Design the back half of a child's two-stick radio handset, with round grips and a bay for two AA cells (14.5 mm across at most, 49.2 to 50.5 mm long). The datum is the deck's surface midway between the sticks, y away from the player. The cells lie along x, 26.0 mm down, at y = 10.65 and −4.05. At x = ±28 stand their contacts, 0.3 mm plates 12 mm high: two of 9.8 mm width on the left and one of 24.5 mm on the right, with barbs 0.3 mm proud on each edge; springs load them with 5.8 N a cell. Each left one has a solder tag in the middle of its top edge, 2.6 mm wide and 4.2 mm high, which needs 2 mm of room all round for the iron. The front case's 4.8 mm bosses, piloted for 2.2 mm screws, end at (±35.6, 20.8, −17) and (±47.7, −37.4, −31). A circuit board has its underside at −15.2 and is pushed down by thumbs at x = ±32.5. The bay's door hooks in on the right and has a captive screw at x = −29 with 4 mm of thread. 100,000 are needed yearly.

ABS suits a handled case that takes thread-forming screws and barbs. It is moulded with 2 mm walls and parted on the seam, which follows the grips' widest line, so both grips release without slides.

The bay is 14.8 mm deep and 30 mm wide at its mouth, so the largest cells drop in freely. The contacts are pushed up grooves that narrow from 0.6 to 0.36 mm. These are 0.2 mm wider than the plates, so each barb bites 0.2 mm.

Two posts on the bay's roof bear the board near the sticks, where thumbs press. Each case screw sits in a 4.8 mm well on a 1.6 mm floor, and a shallow cup above it centres the front case's boss. A tongue along the front and back edges lines up the seam.

The door's screw has a clear bore of 2.6 mm before its 1.7 mm pilot, so the whole thread backs out into free space and the screw hangs in the door.

The model, in CadQuery:

```python
"""Lower case."""

import cadquery as cq
from math import cos, radians, sin, sqrt, tan

DRAFT = 1
wall = 2
stick_x = 32.5
lobe_r, lobe_y = 19.2, -0.7  # the body round each stick
front_y = lobe_y - lobe_r
scallop_r, scallop_y = 22, -16.6
crest_r, crest_y, saddle_r = 20, 23.5, 14
floor_z, deck_edge, bilge_r = -27.6, 1.8, 13.5
seam_z, seam_knee, seam_back = -15.2, -4, -11
shoulder_x, shoulder_y = (14.3, 40.2), 26.8
shoulder_edge, shoulder_floor, shoulder_lean = 0.9, -21, 5
shoulder_flare = (28, 16)  # of its inner and outer side
grip_root, grip_r = (37.3, -13, seam_z), (15.3, 11.5)
grip_l, grip_splay, grip_droop, grip_blend = 31.5, 23, 31, 5
grip_reach, grip_drop = grip_l * cos(radians(grip_droop)), grip_l * sin(radians(grip_droop))
pcb_top, pcb_t = -13.6, 1.6
pcb_z = pcb_top - pcb_t
CASE_SCREWS = [(s * x, y, z) for s in (-1, 1) for x, y, z in ((35.6, 20.8, -17), (47.7, -37.4, -31))]
pilot_d, clear_d, boss_d, well_d, well_floor, well_boss = 1.7, 2.4, 4.8, 4.8, 1.6, 8.4
aa_pitch = 14.7
bay_l, bay_w, bay_h, bay_y, bay_roof, bay_wall = 56.4, 29.8, 14.8, 3.3, -18.6, 1.45
door_z = bay_roof - bay_h
AA_Y = (bay_y + aa_pitch / 2, bay_y - aa_pitch / 2)  # of the plus and the minus tag
hump_x, hump_ends, hump_r, door_t = (-32.4, 37), (9, 14), 3, 1.7
hump_z, door_to, door_screw_x = door_z - door_t, 33.2, -29
door_thread = 4
door_bore = 2.6
door_bore_l = 4.3
hook_w = 10
hook_l = 1.5
hook_t = 1.4
strip_t = 0.3
contact_w = 9.8
contact_top = -21
barb_h = 0.3
barb_bite = 0.2
tag_w = 2.6
tag_room = 2
contact_x = bay_l / 2 - 0.05


def post(d, z0, z1, draft=DRAFT):
    """A round boss or pin, d across at z0, that narrows toward z1."""
    h = abs(z1 - z0)
    return cq.Workplane(obj=cq.Solid.makeCone(d / 2, d / 2 - h * tan(radians(draft)), h, cq.Vector(0, 0, z0), cq.Vector(0, 0, z1 - z0)))


def prism(plan, z0, z1, lean=DRAFT):
    """The plan, a wire for each inset, drawn from z0 to z1, its sides leaning in."""
    inset = abs(z1 - z0) * tan(radians(lean))
    wires = [plan(0).moved(cq.Location((0, 0, z0))), plan(inset).moved(cq.Location((0, 0, z1)))]
    return cq.Workplane(obj=cq.Solid.makeLoft(wires, True))


def outline(points, r=0, inset=0):
    """The wire round the points, anticlockwise, drawn in by inset, its corners rounded."""
    points = [cq.Vector(x, y, 0) for x, y in points]
    corners = []
    for i, b in enumerate(points):
        u = (b - points[i - 1]).normalized()
        v = (points[(i + 1) % len(points)] - b).normalized()
        corners.append(b + (v - u) * (inset / u.cross(v).z))
    wire = cq.Wire.makePolygon(corners, close=True)
    return wire.fillet2D(r - inset, wire.Vertices()) if r else wire


def pad(length, width, z0, z1, at=(0, 0), r=0, lean=DRAFT):
    """An oblong rib, pad or pocket that narrows toward z1."""
    x, y = at
    points = [(x + u * length / 2, y + v * width / 2) for u, v in ((-1, -1), (1, -1), (1, 1), (-1, 1))]
    return prism(lambda inset: outline(points, r, inset), z0, z1, lean)


def turned(*points):
    """A solid of revolution about z, through (radius, z)."""
    return cq.Workplane("XZ").polyline(points).close().revolve(360, (0, 0, 0), (0, 1, 0))


def grip_place(side):
    """Origin at the root of the left (-1) or right (1) grip, x along it in plan."""
    x, y, z = grip_root
    return cq.Location((side * x, y, z), (0, 0, 1), side * grip_splay - 90)


def grip(side, inset=0):
    """A cone between two balls."""
    r0, r1 = (r - inset for r in grip_r)
    s = (r0 - r1) / grip_l
    c = sqrt(1 - s * s)
    k = sqrt(0.5)
    place = grip_place(side) * cq.Location((0, 0, 0), (0, 1, 0), grip_droop) * cq.Location((0, 0, 0), (1, 0, 0), -60)
    return (
        cq.Workplane(cq.Plane(place))
        .moveTo(-r0, 0)
        .threePointArc((-r0 * k, r0 * k), (r0 * s, r0 * c))
        .lineTo(grip_l + r1 * s, r1 * c)
        .threePointArc((grip_l + r1 * k, r1 * k), (grip_l + r1, 0))
        .close()
        .revolve(360, (0, 0, 0), (1, 0, 0))
    )


def under_seam(lift=0, reach=90):
    """All that lies below the seam, which follows the widest line of body and grips."""
    (r0, r1), deep = grip_r, -reach
    lead = (r0 - r1) / grip_reach
    below = (
        cq.Workplane("YZ")
        .polyline([(-reach, deep), (reach, deep), (reach, seam_back + lift), (shoulder_y - 2 * wall, seam_back + lift),
                   (seam_knee, seam_z + lift), (-reach, seam_z + lift)])
        .close()
        .extrude(reach, both=True)
    )
    for side in (-1, 1):
        above = (
            cq.Workplane(cq.Plane(grip_place(side) * cq.Location((0, 0, 0), (1, 0, 0), 90)))
            .polyline([(r0 * lead, lift), (grip_reach + r1 * lead, lift - grip_drop), (2 * reach, lift - grip_drop),
                       (2 * reach, 1 + lift), (r0 * lead, 1 + lift)])
            .close()
            .extrude(2 * reach, both=True)
        )
        below = below.cut(above)
    return below


def body_plan(inset=0):
    lobe, crest = cq.Vector(stick_x, lobe_y, 0), cq.Vector(0, crest_y - crest_r, 0)
    scallop, corner_r = cq.Vector(0, scallop_y - scallop_r, 0), 8

    # centres of the saddle between crest and lobe, and of the corner beside the scallop
    span = lobe - crest
    u = span.normalized()
    along = (span.Length**2 + (crest_r + saddle_r) ** 2 - (lobe_r + saddle_r) ** 2) / (2 * span.Length)
    saddle = crest + u * along + cq.Vector(-u.y, u.x, 0) * sqrt((crest_r + saddle_r) ** 2 - along**2)
    corner_y = front_y + corner_r
    corner = cq.Vector(sqrt((scallop_r + corner_r) ** 2 - (corner_y - scallop.y) ** 2), corner_y, 0)

    # where the arcs meet
    a = crest + (saddle - crest).normalized() * (crest_r - inset)
    b = lobe + (saddle - lobe).normalized() * (lobe_r - inset)
    c = scallop + (corner - scallop).normalized() * (scallop_r + inset)
    front = front_y + inset
    return (
        cq.Workplane()
        .moveTo(-a.x, a.y)
        .threePointArc((0, crest_y - inset), (a.x, a.y))
        .tangentArcPoint((b.x, b.y), relative=False)
        .tangentArcPoint((stick_x, front), relative=False)
        .lineTo(corner.x, front)
        .tangentArcPoint((c.x, c.y), relative=False)
        .threePointArc((0, scallop_y + inset), (-c.x, c.y))
        .tangentArcPoint((-corner.x, front), relative=False)
        .lineTo(-stick_x, front)
        .tangentArcPoint((-b.x, b.y), relative=False)
        .tangentArcPoint((-a.x, a.y), relative=False)
        .close()
        .val()
    )


def shoulder_plan(side, inset=0):
    (x0, x1), (a0, a1) = shoulder_x, map(radians, shoulder_flare)
    inner = lambda v: (side * (x0 - (shoulder_y - v) * tan(a0)), v)
    outer = lambda v: (side * (x1 + (shoulder_y - v) * tan(a1)), v)
    return outline([inner(shoulder_y), inner(8), outer(8), outer(shoulder_y)][::side], 3, inset)


def trunk(start):
    """The body, blended into both grips, between the floor and the far side."""
    low, high = 2 * floor_z, -0.4 * floor_z
    spread = (high - start) * tan(radians(DRAFT))
    body = prism(lambda inset: body_plan(inset - spread), high, low)
    grips = grip(-1).union(grip(1))

    def on_both(edge):
        middle = cq.Vertex.makeVertex(*edge.positionAt(0.5).toTuple())
        return all(middle.distance(part.val()) < 1e-3 for part in (body, grips))

    return (
        body.union(grips)
        .edges()
        .filter(on_both)
        .fillet(grip_blend)
        .intersect(cq.Workplane(origin=(0, 0, floor_z)).box(200, 200, 100, centered=(True, True, False)))
        .faces("<Z")
        .edges()
        .fillet(deck_edge)
    )


def case_half(inset=0):
    """The lower case's outside, uncut at the seam; with inset, the room in it."""
    start = seam_back + 0.5 + inset
    case = prism(lambda more: body_plan(inset + more), start, floor_z + inset) if inset else trunk(start)
    for side in (-1, 1):
        shoulder = prism(lambda more: shoulder_plan(side, inset + more), start, shoulder_floor + inset, shoulder_lean)
        if not inset:
            shoulder = shoulder.faces("<Z").edges().fillet(shoulder_edge)
        case = case.union(shoulder)
    # the underside rounds up toward each end
    bilge = (
        cq.Workplane(origin=(0, 0, floor_z - 0.4 + inset))
        .box(2 * (stick_x + lobe_r + 0.5 - inset), 8 * shoulder_y, -2 * floor_z, centered=(True, True, False))
        .edges("|Y")
        .fillet(bilge_r - inset)
    )
    return case.intersect(bilge).union(grip(-1, inset)).union(grip(1, inset))


def lip(inset, lift):
    """The tongue on the lower case's rim, front and back."""
    spans = (
        cq.Workplane(origin=(0, 0, floor_z))
        .polyline([(-21, -30), (21, -30), (21, 0), (8, 0), (8, 30), (-8, 30), (-8, 0), (-21, 0)])
        .close()
        .extrude(-floor_z)
    )
    rim = prism(lambda more: body_plan(inset + more), seam_z - 1, seam_back + 2)
    return rim.intersect(under_seam(lift)).intersect(spans)


def hump_plan(inset=0):
    """The bay's outline, drawn out on the left for the door's screw and on the right for its hook."""
    x, y = bay_l / 2 + 0.4, bay_w / 2 + bay_wall
    half = [(hump_x[1], hump_ends[1] / 2), (x, y), (-x, y), (hump_x[0], hump_ends[0] / 2)]
    points = half + [(u, -v) for u, v in half[::-1]]
    return outline([(u, bay_y + v) for u, v in points], hump_r, inset)


def hump():
    return prism(hump_plan, shoulder_floor + wall / 2, hump_z, 0.6).faces("<Z").edges().fillet(1)


def hook_room():
    """The room over the hook, in the right half of the hump."""
    room = prism(lambda more: hump_plan(1.7 + more), shoulder_floor + 2 * wall, door_z + door_t)
    return room.intersect(cq.Workplane().box(100, 100, 100, centered=(False, True, True)))


def door_room(gap=0):
    length = door_to + gap - hump_x[0] + 0.2
    return pad(length, bay_w + 2 * bay_wall + 0.4, hump_z - 1, door_z, at=(door_to + gap - length / 2, bay_y), lean=0)


def tag_notch(y):
    return pad(2 * tag_room + strip_t, tag_w + 2 * tag_room, contact_top - 0.4, pcb_z, at=(strip_t / 2 - contact_x, y), lean=-DRAFT)


def make_lower_case():
    grooves = [(-1, y, contact_w) for y in AA_Y] + [(1, bay_y, contact_w + aa_pitch)]
    pilot_top = door_bore_l + door_thread + 0.8

    room = case_half(wall).union(hook_room())
    room = room.cut(pad(bay_l + 2 * bay_wall + 0.4, bay_w + 2 * bay_wall + 0.2, hump_z, bay_roof + 1.2, at=(0, bay_y), r=1, lean=0.6))
    for x in (-bay_l / 2, bay_l / 2):  # posts that bear the board under the sticks
        room = room.cut(post(2.4, bay_roof, pcb_z).translate((x, 0, 0)))
    room = room.cut(post(boss_d, door_z + pilot_top + 1.3, door_z, -DRAFT).translate((door_screw_x, bay_y, 0)))
    for x, y, z in CASE_SCREWS:
        room = room.cut(post(well_boss, z + 1, z - 20, -DRAFT).translate((x, y, 0)))

    case = case_half().union(hump()).intersect(under_seam()).union(lip(wall / 2 + 0.1, 1.2))
    for x, y, z in CASE_SCREWS:
        case = case.union(post(well_boss, z + 1, z - 3, -DRAFT).translate((x, y, 0)))
    case = case.cut(room).cut(door_room(0.15))
    case = case.cut(pad(bay_l - 2.8, bay_w + 0.2, hump_z, bay_roof, at=(0, bay_y), lean=0.5))
    for end, y, width in grooves:  # each contact is pushed up a pair of grooves, which its barbs bite into
        x, top, foot = end * (contact_x - strip_t / 2), strip_t / 2 + 0.03, strip_t / 2 + 0.17
        groove = (
            cq.Workplane("XZ", origin=(0, y, 0))
            .polyline([(x - foot, hump_z), (x + foot, hump_z), (x + top, contact_top), (x - top, contact_top)])
            .close()
            .extrude(width / 2 + barb_h - barb_bite, both=True)
        )
        case = case.cut(groove)
        case = case.cut(pad(3, width - 1.2, hump_z, contact_top, at=(end * (contact_x - strip_t - 1.3), y), lean=0.6))
    for y in AA_Y:
        case = case.cut(tag_notch(y))
    case = case.cut(pad(hook_l + hook_t + 0.6, hook_w + 0.4, hump_z, door_z + 2 * door_t, at=(door_to - (hook_l + hook_t + 0.3) / 2, bay_y), lean=0))
    door_pilot = turned((0, 0), (door_bore / 2 + 0.05, 0), (door_bore / 2, door_bore_l - 0.3), (pilot_d / 2, door_bore_l + 0.1),
                        (pilot_d / 2 - 0.04, pilot_top), (0, pilot_top))
    case = case.cut(door_pilot.translate((door_screw_x, bay_y, door_z)))
    for x, y, z in CASE_SCREWS:
        well = turned((0, z - 20), (well_d / 2 + 0.3, z - 20), (well_d / 2, z - well_floor), (clear_d / 2, z - well_floor), (clear_d / 2, z),
                      (boss_d / 2 + 0.1, z), (boss_d / 2 + 0.15, z + 0.6), (boss_d / 2 + 0.45, z + 1), (0, z + 1))
        case = case.cut(well.translate((x, y, 0)))
    return case


result = make_lower_case()
```
